Between a gear sector and the plate behind it we need a gap of exactly 9.1 mm, kept at five points. Both neighbours are 1.9 mm aluminium sheet with matching holes on a 95 mm radius, two at 4.0 mm and three at 4.1 mm. A long M3 screw passes through plate, gap and sector at each point, into a thread beyond, and is tightened to 0.6 N m. The part must also line up the two holes, since the screw is loose in them. Gears that mesh with the sector reach into the gap, with their tooth tips at 98.4 mm radius from the same centre. The assembly flies, so it sees vibration. Five per product makes 2,000 a year.

A turned sleeve of 6061-T6 sets the gap and guides the screw in one piece. Its shoulders are 9.1 mm apart. From each one a spigot, 3.96 mm in diameter, stands 0.8 mm into the neighbour's hole and lines the two up, without reaching through the sheet.

The room outward decides the diameter. The holes lie at 95 mm radius and the gear tips at 98.4, so anything over 6.8 mm would touch. At 5 mm there is 0.9 mm of clearance.

The bore is 3.1 mm, just free for the M3 screw. That leaves a spigot wall of only 0.43 mm, but the spigot locates and does not carry the clamp load. The shoulders do: about 1,000 N at 0.6 N m, on 6.4 mm² round a 4.1 mm hole, is 156 MPa, below yield.

Both ends are alike and slightly tapered at the tip, so it drops in either way round.

The part in build123d (millimetres):

```python
"""Spacer."""

from build123d import *

THICK = 1.9
LEAD_IN = 0.3
CRADLE_Y = 20.5
STANDOFF_D = 5
SPIGOT_D = 3.96
SPIGOT_L = 0.8
SPIGOT_LEAD = 0.1
SPACER_BORE = 3.1
SECTOR_Y = 9.5


def outline(*corners):
    """A face through corners (x, y, fillet, point on the arc to the next corner); the last two may be left off."""
    edges = [Edge.make_three_point_arc(a[:2], a[3], b[:2]) if len(a) > 3 else Edge.make_line(a[:2], b[:2]) for a, b in zip(corners, corners[1:] + corners[:1])]
    with BuildSketch() as face:
        add(Face(Wire(edges)))
        for corner in corners:
            if len(corner) > 2 and corner[2]:
                fillet(face.vertices().sort_by_distance((*corner[:2], 0))[0], corner[2])
    return face.sketch


def turned(*profile):
    """The half section (radius, z) of a round piece, to revolve about Z."""
    return Plane.XZ * outline(*profile)


SPACER_L = CRADLE_Y - SECTOR_Y - THICK


def spigot(shoulder):
    """The half section from the shoulder at that height to the spigot's end."""
    r, end = SPIGOT_D / 2, shoulder + SPIGOT_L
    return [(STANDOFF_D / 2, shoulder), (r, shoulder), (r, end - LEAD_IN), (r - SPIGOT_LEAD, end)]


half = [*spigot(SPACER_L / 2), (SPACER_BORE / 2, SPACER_L / 2 + SPIGOT_L)]
with BuildPart() as spacer:
    revolve(turned(*half, *[(x, -z) for x, z in half[::-1]]), Axis.Z)

result = spacer.part
```
